- Lowest front panel of a cleanroom machine, in view of the operators. It covers the electrical compartment.
- It must come off from the front, because the motor drivers behind it are taken out that way.
- Datum: the panel's lower edge, 100 mm above the floor, and the machine's centreline.
- Two upright posts, 30 mm wide, stand behind it at 249 mm on either side. Each has M6 threads at 58 and 415 mm height.
- It should also cover the front edges of two side skins, whose outer faces are 540 mm apart.
- The next panel leans back 10° from a joint line at 465 mm; keep 1.2 mm below that line. Its lower edge is cut square and starts 1.2 mm beyond the line in front, so at the back, 12 mm further in, it dips to 464.1 mm.
- No screw head may stand out of the front. The heads with their washers are 11 mm across and 7.6 mm high.
- Loads: its own weight and handling. Splashes of water; no rust, no flaking paint.
- 60 a year.

This is a flat cover that four screws must release from the front. It is routed from 12 mm polypropylene sheet, which water doesn't attack and which needs no paint.

The outline is 540 x 462.8 mm: as wide as the cabinet over its skins, and 2.2 mm short of the joint line. A panel only 1.2 mm short of it would leave a joint of 2.4 mm in front, but only 464.1 - 463.8 = 0.3 mm at the back, where the next panel's edge dips. A welded frame doesn't hold its threads that closely, so the two panels could foul each other. The further 1 mm leaves 464.1 - 462.8 = 1.3 mm there, and a joint of 3.4 mm in front.

The screw heads decide the thickness. Each sits in a counterbore 13 mm across and 7.8 mm deep, so head and washer end 0.2 mm below the surface. That leaves 4.2 mm of plastic to clamp. A 6 mm sheet couldn't take such a counterbore at all.

The holes under the heads are 8 mm, so each M6 screw has 1 mm of play to any side. Holes of 6.6 mm would give only 0.3 mm. The frame doesn't hold its threads that closely across the two posts either, and the four screws might not all go in. The 13 mm counterbores give the washers the same 1 mm of play. The 11 mm washers still cover the holes.

The panel weighs 540 x 462.8 x 12 mm x 0.9 g/cm³ = 2.7 kg, so one person can lift it off.

The front edges are chamfered 0.8 mm, which takes off the sharp corner left by the cutter.

CAD program (build123d, mm):

```python
"""Base panel, drawn lying on its back: Y is the height above its lower edge, and the front face is at Z0."""

from build123d import *

WIDTH = 540
SKIRT_Z = 100
KNEE_Z = 565
PANEL_T = 12
SKIN_T = 6
SEAM = 2.4
TOP_CUT = 1  # keeps the upper edge clear of the next panel's, which dips at the back
TUBE = 30
POST_X = WIDTH / 2 - SKIN_T - TUBE / 2
BASE_SCREW_Z = (158, 515)
PANEL_HOLE = 8  # gives the M6 screws 1 mm of play, for the welded frame
PANEL_CBORE, PANEL_CHAMFER = (13, 7.8), 0.8
SIDES = (-1, 1)


def outline(points, radius=0, plane=Plane.XY):
    with BuildSketch(plane) as sketch:
        area = sum(a[0] * b[1] - b[0] * a[1] for a, b in zip(points, points[1:] + points[:1]))
        Polygon(*(points if area > 0 else points[::-1]), align=None)
        if radius:
            fillet(sketch.vertices(), radius)
    return sketch.sketch


def corners(x0, x1, y0, y1):
    return [(x0, y0), (x1, y0), (x1, y1), (x0, y1)]


def discs(spots, diameter, plane=Plane.XY):
    with BuildSketch(plane) as sketch:
        with Locations(*spots):
            Circle(diameter / 2)
    return sketch.sketch


def drill(spots, diameter, depth, plane=Plane.XY):
    extrude(discs(spots, diameter, plane), -depth, mode=Mode.SUBTRACT)


def panel_screw_holes(heights):
    spots = [(side * POST_X, up) for side in SIDES for up in heights]
    drill(spots, PANEL_HOLE, PANEL_T)
    drill(spots, *PANEL_CBORE)


with BuildPart() as panel:
    extrude(outline(corners(-WIDTH / 2, WIDTH / 2, 0, KNEE_Z - SKIRT_Z - SEAM / 2 - TOP_CUT)), -PANEL_T)
    chamfer(panel.edges().group_by(Axis.Z)[-1], PANEL_CHAMFER)
    panel_screw_holes([z - SKIRT_Z for z in BASE_SCREW_Z])

result = panel.part
```
